Operators read a carriage's position on a scale beside it. This part is the index that travels with the carriage.

Datum: midway between two M3 threads, 12 mm apart along the travel, in the carriage's flat top. The threads are 6 mm deep.

- The carriage's edge is 5 mm outward of the threads.
- A fixed bar lies from 7 to 17 mm outward, its top 1 mm below the carriage's top. The index must pass over it.
- The scale's face is upright, 17.8 mm outward. Its marks start 5 mm below the carriage's top and are 3.5 to 9 mm long, one every 5 mm.
- It must not rub on the scale over the whole travel.
- No load except an occasional knock from a hand.
- Quantity: 300 a year.

The index has to cross a bar with only 1 mm beneath it and then hang in front of an upright scale. One strip with a single bend does both. At 300 a year it is laser cut from 1.2 mm DC01 sheet and bent, with no tool of its own.

The flat lies on the carriage's top and so keeps the full 1 mm over the bar. Two 3.4 mm holes, 12 mm apart, take the M3 screws and stop it turning.

The blade's inner face is 19 mm from the screws, which leaves 1.2 mm to the scale. The inner bend radius equals the sheet's thickness.

The blade hangs 7 mm below the carriage's top, so it reaches among the marks. Over its last 2.5 mm it narrows from 20 mm to a 2 mm tip, 1.5 mm above the lower ends of the shortest marks. The 20 mm width above keeps it stiff against a knock.

A blade that hung 11 mm would hide the mark it points at: only the 9 mm marks, one every 50 mm, would show below the tip, by 3 mm. At 7 mm every mark shows at least 1.5 mm below the tip. The short taper leaves the blade its full width for 5.7 mm from the outside of the bend, enough for an 8 mm die.

The part in build123d (millimetres):

```python
"""Pointer. x runs outward, y along the travel and z up from the carriage's top; the brief's datum is at x = 93."""

import functools
import itertools
import math
from typing import NamedTuple
from build123d import *

DOWN = (0, 0, -1)
SIDES = (-1, 1)
G18 = 9.73  # pipe thread G1/8, ISO 228
PG7 = 12.5  # gland thread Pg 7, DIN 40430
COARSE = {3: 0.5, 4: 0.7, 5: 0.8, 6: 1, 8: 1.25, 10: 1.5, 16: 2, G18: 0.907, PG7: 1.27}
CLEAR = {3: 3.4, 4: 4.5, 5: 5.5, 6: 6.6, 8: 9, 10: 11, 16: 17}
DRILL_POINT = 140
LEAD_IN = 0.5  # at the mouth of each fit
TAP_RUN = 3  # pitches of plain hole under a blind thread


class Bore(NamedTuple):
    """A hole that starts at a point and runs the given way: drilled, tapped, reamed, sunk, flat (a counterbore) or seat (a fit)."""

    kind: str
    at: tuple
    way: tuple
    d: float
    depth: float
    blind: bool = False
    fine: float = 0

    @property
    def pitch(self):
        return self.fine or COARSE[self.d]

    @property
    def core(self):
        return round(self.d - self.pitch, 1)

    def point(self, depth):
        return tuple(a + w * depth for a, w in zip(self.at, self.way))


def bores(kind, spots, way, d, depth=0, blind=False, fine=0):
    return [Bore(kind, spot, way, d, depth, blind, fine) for spot in spots]


@functools.cache
def hole_shape(hole):
    """What a hole takes away, from z = 0 upward."""
    rows = [(hole.d, 0), (0, hole.d / 2)] if hole.kind == "sunk" else [(hole.d, 0), (hole.d, hole.depth)]
    if hole.kind in ("seat", "reamed"):
        rows[:1] = [(hole.d + 2 * LEAD_IN, 0), (hole.d, LEAD_IN)]
    if hole.blind and hole.kind == "tapped":
        rows += [(hole.core, hole.depth), (hole.core, hole.depth + TAP_RUN * hole.pitch)]
    if hole.kind != "sunk":
        rows += [(0, rows[-1][1] + hole.blind * rows[-1][0] / 2 / math.tan(math.radians(DRILL_POINT / 2)))]
    with BuildPart() as shape:
        revolve(half_section(rows, [(0, 0)]), Axis.Z)
    return shape.part


def cut_holes(holes):
    """Cuts a table of holes into the piece that is being built, each pattern of like holes at once."""
    for like, pattern in itertools.groupby(holes, lambda hole: hole._replace(at=None, way=None)):
        with Locations(*[Plane(hole.at, z_dir=hole.way) for hole in pattern]):
            add(hole_shape(like), mode=Mode.SUBTRACT)


def half_section(outside, inside=None):
    """The half section of a turned piece, from (diameter, z) points that rise in z."""
    inside = inside or [(0, outside[0][1]), (0, outside[-1][1])]
    with BuildSketch(Plane.XZ) as half:
        Polygon(*[(d / 2, z) for d, z in outside + inside[::-1]], align=None)
    return half.sketch


POINTER_SCREWS = [(93, -16), (93, -4)]
POINTER_T, POINTER_X, POINTER_W, POINTER_DROP, POINTER_TIP = 1.2, (88, 113.2), 20, 7, 2.5  # every mark shows below the tip
POINTER_Y = sum(y for _, y in POINTER_SCREWS) / 2

t, (x0, x1) = POINTER_T, POINTER_X
with BuildPart() as pointer:
    with BuildSketch(Plane.XZ) as side:
        Polygon((x0, 0), (x1 - t, 0), (x1 - t, -POINTER_DROP), (x1, -POINTER_DROP), (x1, t), (x0, t), align=None)
        fillet(side.vertices().filter_by(lambda v: abs(v.X - x1 + t) + abs(v.Y) < 0.01), t)
        fillet(side.vertices().filter_by(lambda v: abs(v.X - x1) + abs(v.Y - t) < 0.01), 2 * t)
    extrude(amount=POINTER_W / 2, both=True)
    with BuildSketch(Plane.YZ.offset(x1)):
        for s in SIDES:
            Polygon((s * POINTER_W / 2, POINTER_TIP - POINTER_DROP), (s * POINTER_W / 2, -POINTER_DROP), (s, -POINTER_DROP), align=None)
    extrude(amount=-t, mode=Mode.SUBTRACT)
    cut_holes(bores("drilled", [(x, y - POINTER_Y, t) for x, y in POINTER_SCREWS], DOWN, CLEAR[3], t))

result = pointer.part
```
